- One of three stands that hold a guide ring above the round wooden base of a hanging router head. The chains pull on this ring.
- Datum: the base's upper face, and the outer face of the ring's folded tab.
- Tab: 42 mm wide, 3 mm thick, with M3 bolts in two columns of slots 12.5 mm to either side of its middle. They can sit from 14 to 28 mm below the ring's upper face.
- That upper face normally stands 65.5 mm above the base. Users must be able to set it from 50 to 110 mm, to suit other routers.
- Base: six pilots for 2.9 mm screws, evenly spaced on a 31 mm circle, centred 27 mm outside the tab's face. Two of them lie on the line through its centre parallel to the tab. The rim is about 100 mm outside that face.
- Load: up to 175 N along the base, in any direction, 1.5 mm below the ring's upper face. That is normally 64 mm above the base, and 108.5 mm at the highest setting.
- 3,000 a year, among wood dust.

A folded angle gives a wide foot for the wood and an upright face for the tab. I laser-cut it from 4 mm S235, bend it once, tumble it and powder-coat it.

The upright is 42 mm wide, like the tab, and 115 mm high. Two pairs of 3.4 mm slots, with centres from 14 to 52 mm and from 62 to 108 mm, cover the height range, though near 75 and 81 mm only one bolt fits in each column. The bridge between them ties the three strips together.

With the ring at its normal height, the fold sees 175 N x 64 mm over 42 x 4² / 6 = 112 mm³, which gives 100 MPa, under the steel's 235. The foot sees more when the ring pulls outward: at its first two screw holes only 35.2 mm of width is left, or 94 mm³, which gives 119 MPa.

With the ring at 110 mm the lever grows to 108.5 mm, and this sets the sheet. The fold sees 175 N x 108.5 mm over 112 mm³, or 170 MPa, and the foot the same moment over 94 mm³, or 202 MPa. In 3 mm sheet they would see 301 and 360 MPa, and the bracket would bend for good. The foot has no slot between its holes, unlike the gearmotor face that their pattern comes from: the slot would leave only 30.5 mm of width beside the first two holes, or 81 mm³, and about 233 MPa, with nothing to spare.

The foot points away from the ring, so a screwdriver reaches all six screws. It ends in a half circle of 21 mm radius round their pattern. The fold's inner radius is 4 mm, equal to the sheet's thickness, so that the steel doesn't crack. The first two holes and the lower slots begin about 4 mm beyond the bend and may stretch a little there, but the screw heads still cover the holes, and no bolt sits lower than 22 mm.

The part in OpenSCAD (millimetres):

```openscad
// L-bracket. The tall side stands on x = 0, and the foot points away from the ring.

$fn = 96;
eps = 0.01;

SIDES = [-1, 1];
CLEAR_3 = 3.4;
PLATE_T = 4;  // a sheet of 3 would yield with the ring at 110
BEND_R = 4;

function polar(r, angle, about = [0, 0]) = about + r * [cos(angle), sin(angle)];

STAND_B = 42;
STAND_H = 115;
STAND_FOOT = 27;
STAND_CORNER = 5;
SLOT_X = 12.5;
STAND_SLOTS = [[14, 52], [62, 108]];
FACE_PCD = 31;  // the foot's holes; the pattern is borrowed from the face of a 37 mm gearmotor, which the stand does not carry
FACE_HOLES = [for (k = [0:5]) polar(FACE_PCD / 2, 30 + 60 * k)];

// Section of the folded strip, x along the foot and y up the tall side.
module strip() {
    outer_r = BEND_R + PLATE_T;
    centre = [outer_r, outer_r];
    steps = $fn / 4;
    polygon(concat(
        [[0, STAND_H]],
        [for (i = [0:steps]) polar(outer_r, 180 + 90 * i / steps, centre)],
        [[STAND_FOOT, 0], [STAND_FOOT, PLATE_T]],
        [for (i = [0:steps]) polar(BEND_R, 270 - 90 * i / steps, centre)],
        [[PLATE_T, STAND_H]]
    ));
}

// Front view of the tall side, with its top corners rounded.
module stand_outline() {
    hull() {
        for (s = SIDES)
            translate([s * (STAND_B / 2 - STAND_CORNER), STAND_H - STAND_CORNER])
                circle(STAND_CORNER);
        translate([-STAND_B / 2, -1])
            square([STAND_B, 1]);
    }
}

module foot_holes() {
    for (p = FACE_HOLES)
        translate(p)
            circle(d = CLEAR_3);
}

module stand_slots() {
    for (slot = STAND_SLOTS, s = SIDES)
        hull()
            for (z = slot)
                translate([s * SLOT_X, z])
                    circle(d = CLEAR_3);
}

difference() {
    union() {
        intersection() {
            rotate([90, 0, 0])
                linear_extrude(STAND_B + 2, center = true)
                    strip();
            translate([-1, 0, 0])
                rotate([90, 0, 90])
                    linear_extrude(STAND_FOOT + 2)
                        stand_outline();
        }
        // only the outer half of the disc: a full one would reach under the bend
        translate([STAND_FOOT, 0, 0])
            linear_extrude(PLATE_T)
                intersection() {
                    circle(STAND_B / 2);
                    translate([-eps, -STAND_B / 2])
                        square(STAND_B);
                }
    }

    translate([STAND_FOOT, 0, -eps])
        linear_extrude(PLATE_T + 2 * eps)
            foot_holes();

    translate([-eps, 0, 0])
        rotate([90, 0, 90])
            linear_extrude(PLATE_T + 2 * eps)
                stand_slots();
}
```
